Refills of deodoriser for a litter box's waste drawer need a small vessel that holds at least 40 mL and shows a clean closed face to the front. It slides from the front into an oblong bore, 64.7 x 28.7 mm at the mouth, which narrows evenly to 63.9 x 27.9 at 40 back. There, two stops at the ends of the oblong halt it; two beads, 0.24 high and 16 wide, in the middle of the bore's top and bottom should hold it from 37.5 back. Air comes from behind the stops. The face should end flush with the bore's mouth. A finger pushes it out from the rear at each refill, and it must bear the scents and oils of deodorisers. 30,000 a year.

Polypropylene stands up to scented oils and gives a little at the beads, so I mould the cup in it with 1.5 walls. It is 40 long, closed and rounded at the front, and open at the rear where the air comes in.

Only the rear needs to fit closely. A flange there, 63.7 x 27.7 and 2.5 thick, fills the space between stops and beads. It and the ribs ahead of it have 0.1 of play a side. The bore narrows by only 0.1 a side in 10, so a flange of the bore's own size at the stops, moulded 0.05 a side too big, would start to bind 5 short of them and might not snap in behind the beads. With the flange in the middle, each bead still overlaps it by 0.1; when it rests on the bore's floor, the lower bead overlaps it by 0.2. The body ahead of it is 60 x 25.5 and widens by 0.6 degrees a side toward the rear, so it leaves the mould's core freely. Inside it holds about 46 mL.

A body that much smaller would droop in the bore, so four ribs, 3 wide, run along its top and bottom at 15 either side of the middle, clear of the beads. They narrow toward the front while the bore widens, so at the face they leave 0.8 above and below: they limit the droop, but don't centre the face. The mould parts at the flange, which is hidden in use, and the gate sits on the flange's back.

The part in CadQuery (millimetres):

```python
"""Deodoriser cup. The pale cup that holds the deodoriser, open at the rear, where the air comes in.

z = 0 is its closed face, flush with the bore's mouth; the rear lies toward -z.
"""

import math
import cadquery as cq


def tan(angle):
    return math.tan(math.radians(angle))


RIB_DRAFT = 0.6
CORE_DRAFT = 0.55
OVAL = (68, 32)
OVAL_T = 1.5
CARTRIDGE, CARTRIDGE_RIB_X = (60, 25.5), 15
CARTRIDGE_LENGTH = 40
CUP_FLANGE = 2.5
CUP_PLAY = 0.1  # of flange and ribs on each side, so that the cup reaches the bore's stops


def grown(size, by):
    return (size[0] + 2 * by, size[1] + 2 * by)


def oblong(size, z0, z1, draft):
    """An oblong of that size at z0, that narrows toward z1 (or widens, with a negative draft)."""
    lean = abs(z1 - z0) * tan(draft)
    return (
        cq.Workplane("XY", origin=(0, 0, z0))
        .slot2D(*size)
        .workplane(offset=z1 - z0)
        .slot2D(*grown(size, -lean))
        .loft(ruled=True)
    )


def rib(size, z0, z1, draft):
    """A rib of that size at z0, that narrows toward z1."""
    lean = abs(z1 - z0) * tan(draft)
    return (
        cq.Workplane("XY", origin=(0, 0, z0))
        .rect(*size)
        .workplane(offset=z1 - z0)
        .rect(*grown(size, -lean))
        .loft(ruled=True)
    )


fit = OVAL_T + 0.15 + CARTRIDGE_LENGTH * tan(CORE_DRAFT) + CUP_PLAY

cup = oblong(CARTRIDGE, 0, -CARTRIDGE_LENGTH, -RIB_DRAFT).faces(">Z").edges().fillet(1.5)

flange = (
    cq.Workplane("XY", origin=(0, 0, -CARTRIDGE_LENGTH))
    .slot2D(*grown(OVAL, -fit))
    .extrude(CUP_FLANGE)
)
cup = cup.union(flange)

cup_rib = rib((3, 1.8), 2 - CARTRIDGE_LENGTH, -0.5, CORE_DRAFT)
rib_y = OVAL[1] / 2 - fit - 0.9
for x in (CARTRIDGE_RIB_X, -CARTRIDGE_RIB_X):
    for y in (rib_y, -rib_y):
        cup = cup.union(cup_rib.translate((x, y, 0)))

cup = cup.cut(oblong(grown(CARTRIDGE, -OVAL_T), -OVAL_T, -CARTRIDGE_LENGTH, -RIB_DRAFT))

result = cup
```
